Round the back of a transformer's hood runs a groove that closes over a lip on the tank. Its outer wall and floor exist; design the inner wall, which must stop a wire pushed in past the foam.

Places are for the shut hood: x from the middle, y = 0 at the tank's face with forward negative, z from the pad. The floor is an arch of 2 mm sheet with its back face at y = -33.5 and its feet at z = 126. Its inner edge is at |x| = 474 and z = 734, with 24 mm corners. Foam 10 thick lies on it, outward from |x| = 476.

The tank's lip reaches y = -26, with inner faces at |x| = 483 and z = 747. Baffles along the hood's sides continue your wall forward from the floor's front face, y = -35.5, and end at z = 102. The hood turns about y = -11, z = 770. Outdoor use; 1,000 a year.

The wall has to reach behind the lip's edge, or a wire that gets through the foam goes straight on into the compartment. A band 12 deep ends at y = -21.5, so it laps the lip by 4.5. It also stands 2 above the free foam and keeps it from being pushed inward.

The band is one 2 mm strip of S235, laser cut and bent into an arch. Its inside follows the floor's edge, with the same 24 radius, so the two can be welded along that whole edge. The legs run down to z = 102, level with the baffles. But the floor stops at z = 126, and below it a strip 12 wide all along would leave a slit 2 wide and 24 high between each leg and its baffle, which a 1.6 mm wire could pass. So the strip is 14 wide from z = 102 to 126, where each leg reaches forward to y = -35.5 and is welded to the baffle.

The lip has 7 beside it and 11 above the band. The band also clears it as the hood opens: its nearest edge turns at √(10.5² + 34²) = 35.6 from the hinge axis, and the lip's far corner is at √(15² + 23²) = 27.5.

CAD program (CadQuery, mm):

```python
"""Groove band. Here y is the height above the pad; z = 0 is the back face of the groove's floor (the brief's y = -33.5), and z points forward."""

import cadquery as cq

TANK_W = 1000
TANK_H = 760
SHOULDER_R = 50
SHEET = 2  # sill and hood
SILL_H = 100
GROOVE_W = 24
GROOVE_BAND_W = 12
FLOOR_FOOT = 126  # the groove's floor stops at this height


inset, bottom = GROOVE_W + SHEET / 2, SILL_H + SHEET
x, top = TANK_W / 2 - inset, TANK_H - inset
radius = SHOULDER_R - GROOVE_W - SHEET  # inside the bends


def shouldered_block(width, height, radius):
    """A block standing on the band's bottom line, its two upper corners rounded."""
    return (
        cq.Workplane("XY", origin=(0, bottom, -GROOVE_BAND_W))
        .box(width, height, GROOVE_BAND_W, centered=(True, False, False))
        .edges("|Z")
        .edges(">Y")
        .fillet(radius)
    )


outer = shouldered_block(2 * x + SHEET, top - bottom + SHEET / 2, radius + SHEET)
inner = shouldered_block(2 * x - SHEET, top - bottom - SHEET / 2, radius)
# Below the floor the legs are wider by its thickness, and so meet the baffles
feet = (
    cq.Workplane("XY", origin=(0, bottom, 0))
    .pushPoints([(-x, 0), (x, 0)])
    .box(SHEET, FLOOR_FOOT - bottom, SHEET, centered=(True, False, False))
)
band = outer.cut(inner).union(feet)

result = band
```
